- Guides a hydraulic piston rod where it leaves its cylinder head. The same part serves two cylinders of a machine.
- Rod: ground and chromed, 35.94 mm. It moves up to 227.5 mm at 175 mm/s.
- Datum: the head's outer face. Wiper and seal take the first 20 mm, and a wall with a 36.4 bore reaches to 24.
- From 24 inward the steel head may be bored up to 48 mm, over a length of 51. The part goes in from that side.
- The rod's far end has its own guides, so only weight and slight misalignment load this part.
- It lies in hydraulic oil, inside the seal.
- 240 a year.

Guiding loads are light and oil is always there, so a short plain bush will do. I take tin bronze CuSn12, which is kind to a chromed rod. It is turned from continuous-cast tube, which is already close to size.

The wall is 4 mm, for a 44 mm seat. That stays inside the 48 mm limit, so the bush passes freely through the wider bore behind its seat. A length of 20 mm is a little over half the rod's diameter.

The outside is 44.08, and this press fit alone holds the bush. Pressing closes the bore by about 0.06, so I bore it to 36.06. It ends near 36.00 and leaves the rod 0.06 of play. Chamfers of 0.8 start it squarely in its seat.

The part in FreeCAD (millimetres):

```python
"""Rod bush. z = 0 is its inner end, 44 below the head's outer face; z points toward that face."""

import FreeCAD as App
import Part
from FreeCAD import Vector

PRESS = 0.08
CLOSE = 0.06  # a bronze bush is bored this much over size, for it closes as much when it is pressed in
ROD_D = 36
ROD_BUSH_AT = (24, 44)

rod = ROD_D
outside = rod + 8 + PRESS
inside = rod + CLOSE
length = ROD_BUSH_AT[1] - ROD_BUSH_AT[0]
edge = 0.8

piece = Part.makeCylinder(outside / 2, length)
piece = piece.cut(Part.makeCylinder(inside / 2, length))
piece = piece.makeChamfer(edge, [e for e in piece.Edges if isinstance(e.Curve, Part.Circle)])

result = piece
Part.show(result)
```
